Two of these, 600 a year, close the left and right of a panel-washing robot's sealed aluminium box, and each carries a track unit outside. From the box's front lower corner (along, up, in mm), the wall closes a folded tray 552 long with 7.04 outer bend radii and a deck whose underside is at 120.1; it passes a 24.96 spigot, centred by the track plate, at (54, 44.4) with four M6 screws on a 65 circle at 45 degrees, holds that plate by M6 screws at (203, 37), (304, 37) and (370, 37), and takes an M12 cable gland at (536, 52). The drive reacts with 25 N m at peak, the outside is hosed down daily, hands meet the edges, and the shop's tumbler takes nothing over 300 mm.

The drive's 25 N m comes to 25 / (4 × 0.0325) = 190 N on each of the four screws, in the plane of the wall, so a flat sheet is enough. I use 3.04 mm 5052, laser-cut, since it welds well to an aluminium tray and deck. The lower corners follow the tray's 7.04 mm radius.

The drive hole is 26 mm, half a millimetre clear of the spigot all round, and the screw holes are 7 mm, because the track plate does the centring. Those gaps would let water in, so the track plate outside and the spigot's flange inside are both bedded in sealant. The three mounting holes are 8.7 mm, for closed-end clinch nuts that let no water through.

At 552 mm the wall is too long for the tumbler, so its outline is chamfered 0.3 mm on a router. Both faces get the chamfer, and one piece then serves left and right. It is powder coated after welding.

The part in FreeCAD (millimetres):

```python
"""Tub side. x runs rearward from the middle of the box's length and y up from the ground, so the box's front lower corner is at (-276, 19)."""

import math
import FreeCAD as App
import Part
from FreeCAD import Vector

SKIN = 1.9
WALL = 3.04
WALL_R = 4
SHEET_EDGE = 0.3
CLEAR = {3: 3.4, 4: 4.5, 5: 5.5, 6: 6.6, 8: 9}
M12 = (12, 1.5)
CLINCH = {4: (5.4, 7.9), 6: (8.7, 11)}
TUB_L = 552
DECK_Z = 141
FLOOR_Z = 19
RIM_Z = DECK_Z - SKIN
GLAND_Y = 260
GLAND_Z = 71
BELT_PITCH = 10
BELT_BACK = 2
CORD = 0.925
TREAD_T = 5
WHEEL_TEETH = 36
DRIVE_R = WHEEL_TEETH * BELT_PITCH / 2 / math.pi
CORD_Z = TREAD_T + BELT_BACK - CORD
DRIVE_Y = -222
DRIVE_Z = CORD_Z + DRIVE_R
MOUNT_Z = 56
MOUNT_Y = (-73, 28, 94)
REDUCER_PCD = 65
REDUCER_HOLES = [(REDUCER_PCD / 2 * math.cos(math.radians(a)), REDUCER_PCD / 2 * math.sin(math.radians(a))) for a in range(45, 360, 90)]
LIP_SEAL = (17, 25, 5)


def cut_edges(part):
    """The edges round a sheet's outline and openings, on both faces; round holes stay square for their nuts and screws."""
    return [e for e in part.Edges if not e.isClosed() and abs(e.Vertexes[0].Z - e.Vertexes[-1].Z) < 0.001]


def hole(x, y, r):
    return Part.makeCylinder(r, WALL + 2, Vector(x, y, -1))


chamfered = True

x = TUB_L / 2
r = WALL_R + WALL
k = r * (1 - math.sqrt(0.5))
outline = Part.Wire([
    Part.LineSegment(Vector(-x + r, FLOOR_Z, 0), Vector(x - r, FLOOR_Z, 0)).toShape(),
    Part.Arc(Vector(x - r, FLOOR_Z, 0), Vector(x - k, FLOOR_Z + k, 0), Vector(x, FLOOR_Z + r, 0)).toShape(),
    Part.LineSegment(Vector(x, FLOOR_Z + r, 0), Vector(x, RIM_Z, 0)).toShape(),
    Part.LineSegment(Vector(x, RIM_Z, 0), Vector(-x, RIM_Z, 0)).toShape(),
    Part.LineSegment(Vector(-x, RIM_Z, 0), Vector(-x, FLOOR_Z + r, 0)).toShape(),
    Part.Arc(Vector(-x, FLOOR_Z + r, 0), Vector(-x + k, FLOOR_Z + k, 0), Vector(-x + r, FLOOR_Z, 0)).toShape(),
])
p = Part.Face(outline).extrude(Vector(0, 0, WALL))

holes = [hole(DRIVE_Y, DRIVE_Z, LIP_SEAL[1] / 2 + 0.5)]
holes += [hole(DRIVE_Y + dx, DRIVE_Z + dy, CLEAR[6] / 2 + 0.2) for dx, dy in REDUCER_HOLES]
holes += [hole(y, MOUNT_Z, CLINCH[6][0] / 2) for y in MOUNT_Y]
holes.append(hole(GLAND_Y, GLAND_Z, M12[0] / 2 + 0.1))
p = p.cut(Part.makeCompound(holes))

if chamfered:
    # the cut gives a compound, so take its one solid
    p = p.Solids[0]
    p = p.makeChamfer(SHEET_EDGE, cut_edges(p))

result = p
Part.show(result)
```
